A pod opener has a loose lower shield that stands on the deck while the port is down. As the port plate rises 260 mm, it must leave the shield standing for the first 144 mm and then carry it up. Three upright rods under the plate do this; design the rod.

Take the underside of the plate's 6 mm pad as datum. With the port down, an acetal lug on the shield touches the pad. The lug is 8 mm thick, and its slot is 10.3 mm wide and 11.5 long. The rod guides the lug and must catch it at the end of the 144 mm.

With the port down, the rod's foot sinks through 15 mm holes in deck and base, and the machine's shelf lies 156 mm below the pad. The shield weighs about 13 N. The air is ISO class 2. Sixty rods cover a year.

The length follows from the motion: 144 mm of free travel plus the 8 mm lug makes 152 mm.

A solid head at the foot would mean turning nearly the whole length down from thicker bar. The rod is therefore plain, with an M4 thread in its lower end for a 12 mm washer. The washer is wider than the slot and still passes the 15 mm holes. Below the rod 4 mm remain to the shelf, enough for a 1 mm washer and a low screw head. An M5 thread in the top takes a screw through the pad.

Strength decides nothing: the whole shield on one rod is 13 N / 59 mm² = 0.2 MPa at the M5 thread. The 10 mm diameter fits the slot with 0.3 mm of play and leaves 2.5 mm round the M5 thread. It is also stiff enough to guide, since 10 N sideways at the foot bends it about 0.12 mm.

I use bright 303 bar, which needs only facing, 0.3 mm chamfers and tapping. It doesn't rust, and its smooth skin suits the sliding acetal.

CAD program (CadQuery, mm):

```python
"""Shield rod."""

import cadquery as cq

STROKE = 260
LOWER_Z = 117
ROD_D = 10
SHIELD_DROP = LOWER_Z - 1
SLIDE_LUG = 8
SHIELD_NEST = STROKE - SHIELD_DROP
PITCH = {3: 0.5, 4: 0.7, 5: 0.8, 6: 1, 8: 1.25}


def blind_hole(d, depth, drill, floor):
    """A hole of that depth, its drill run on to the floor, and the drill's point."""
    core = drill / 2
    return (
        cq.Workplane("XZ")
        .polyline([(0, 0), (0, -floor - 0.6 * core), (core, -floor), (core, -depth), (d / 2, -depth), (d / 2, 0)])
        .close()
        .revolve(360, (0, 0), (0, 1))
    )


def blind_thread(d, depth):
    return blind_hole(d, depth, round(d - PITCH[d] + 0.01, 1), depth + 2 * PITCH[d])


length = SHIELD_NEST + SLIDE_LUG
rod = (  # the washer under it picks the lower shield up
    cq.Workplane("XY")
    .circle(ROD_D / 2)
    .extrude(-length)
    .faces("|Z")
    .edges()
    .chamfer(0.3)
    .cut(blind_thread(5, 12))
    .cut(blind_thread(4, 9).rotate((0, 0, 0), (1, 0, 0), 180).translate((0, 0, -length)))
)

result = rod
```
